- Stiffens the sheet deck that carries a drone's front electronics and the posts of its cover.
- The deck is 3 mm aluminium, bent up at its back into a flange that lies on the frame beam. Datum: the corner where the deck's top meets the flange's front.
- The flange leans forward over the deck, at 79° to it, and is 50 high. The bend has an inside radius of 4.
- M4 screws come up through the deck 35, 75 and 117 in front of the corner.
- One more M4 goes back through the flange into the beam, 40 up along it.
- The deck reaches well past the last screw, held only by its flange.
- The rotors shake it at 35 Hz, in hover with an empty tank, to 67 Hz, at full thrust; it must not resonate there.
- 800 a year.

The bare deck is a shelf 3 mm thick: over 200 mm of width its stiffness is 200 x 3³ / 12 = 450 mm⁴. A rib on edge, 8 thick and 26 high, has 11,700 by itself. So height gives the stiffness, and a plain plate profile is enough. It is cut by laser from 8 mm 6061, then drilled and tapped in a jig.

Bending is greatest at the flange. The rib is therefore 26 high at the first screw and tapers to 9 at its free end, which still covers the thread at the last one. The three M4 threads are 8.5 deep.

At the back a post, 9 deep, follows the flange's lean up to its top. The fourth screw runs through post and flange into the beam, so the rib pulls on the frame itself. A shake test must confirm the frequency. The rib's lower corner is cut off to clear the bend.

The model, in build123d:

```python
"""Deck rib, drawn flat in the drone's coordinates: x runs back, y up and z across.

The brief's corner lies at x = -260.9, y = 473. Heights along the flange count from 21.9 above it.
"""

from math import cos, radians, sin, tan
from build123d import *

FRAME_Z, SLOPE = 546, 11
FRAME_X = 267
RIB_SCREW_Z = 18
SHEET_T = 3
FLANGE_H = 28
RIB_T, RIB_POST, RIB_HIGH, RIB_LOW = 8, 9, 26, 9  # two ribs on each deck keep it stiffer than the rotors' beat
RIB_END, RIB_SCREW_X = {-1: -392, 1: 362}, {-1: (-296, -336, -378), 1: (284, 310, 352)}
FRONT_DECK, REAR_DECK = 470, 570
PITCH = {3: 0.5, 4: 0.7, 5: 0.8, 6: 1, 12: 1.25}
CLEAR = {3: 3.4, 4: 4.5, 5: 5.5, 6: 6.6}
Y = Vector(0, 1, 0)
FRAME = Pos(0, 0, FRAME_Z) * Rot(0, -SLOPE, 0)


def outline(corners):
    """A face through corners (x, y), or (x, y, radius) where a corner is round."""
    points, runs = [Vector(c[0], c[1]) for c in corners], []
    for k, (p, c) in enumerate(zip(points, corners)):
        a, b = (points[k - 1] - p).normalized(), (points[(k + 1) % len(points)] - p).normalized()
        half, r = radians(a.get_angle(b)) / 2, c[2] if len(c) > 2 else 0
        runs.append((p + a * (r / tan(half)), p + (a + b).normalized() * (r / sin(half) - r), p + b * (r / tan(half))) if r else (p,))
    edges = []
    for run, after in zip(runs, runs[1:] + runs[:1]):
        edges += [Edge.make_three_point_arc(*run)] if len(run) > 1 else []
        edges += [Edge.make_line(run[-1], after[0])] if (run[-1] - after[0]).length > 1e-6 else []
    face = Face(Wire(edges))
    return face if face.normal_at().Z > 0 else -face


def polar(r, angle):
    return r * cos(radians(angle)), r * sin(radians(angle))


def point(place, x=0, y=0, z=0):
    return (place * Pos(x, y, z)).position


def pad(face, a, b, on=Plane.XY):
    extrude(on.offset(a) * face, amount=b - a, dir=on.z_dir)


def hole(at, along, d, depth):
    return {"at": Vector(at), "along": Vector(along), "d": d, "depth": depth}


def tapped(at, along, size, depth, through=False):
    return {**hole(at, along, round(size - PITCH[size], 1), depth + (0 if through else 3 * PITCH[size])), "tap": size, "tap_depth": depth}


def drill(holes):
    """Threads are plain, at their major diameter."""
    for sizes in (("d", "depth"), ("tap", "tap_depth")):
        tools = [Solid.make_cylinder(h[sizes[0]] / 2, h[sizes[1]] + 0.5, Plane(h["at"] - h["along"] * 0.5, z_dir=h["along"])) for h in holes if sizes[0] in h]
        if tools:
            add(tools, mode=Mode.SUBTRACT)
    for h in holes:
        if "countersink" in h:
            add(Solid.make_cone(h["countersink"] / 2, h["d"] / 4, h["countersink"] / 2 - h["d"] / 4, Plane(h["at"], z_dir=h["along"])), mode=Mode.SUBTRACT)


def deck(end):
    return FRONT_DECK if end < 0 else REAR_DECK


def before_flange(end, ahead, height):
    """x and z of a place before a bracket's flange, at this height on the beam."""
    spot = point(FRAME, end * (FRAME_X + SHEET_T + ahead), 0, height)
    return spot.X, spot.Z


def rib_plan(end):
    foot, heel = deck(end) + SHEET_T, before_flange(end, 0, -16)
    return outline([(RIB_END[end], foot), (heel[0] + end * 6, foot), heel, before_flange(end, 0, FLANGE_H), (*before_flange(end, RIB_POST, FLANGE_H), 2),
                    (*before_flange(end, RIB_POST, RIB_SCREW_Z - 9), 3), (RIB_SCREW_X[end][0], foot + RIB_HIGH, 10), (RIB_END[end], foot + RIB_LOW, 3)])


def rib_holes(end):
    return [*[tapped((x, deck(end) + SHEET_T, 0), Y, 4, 8.5) for x in RIB_SCREW_X[end]], hole((*before_flange(end, RIB_POST, RIB_SCREW_Z), 0), (*polar(-end, SLOPE), 0), CLEAR[4], RIB_POST + 1)]


end = -1

with BuildPart() as rib:
    pad(rib_plan(end), -RIB_T / 2, RIB_T / 2)
    drill(rib_holes(end))

result = rib.part
```
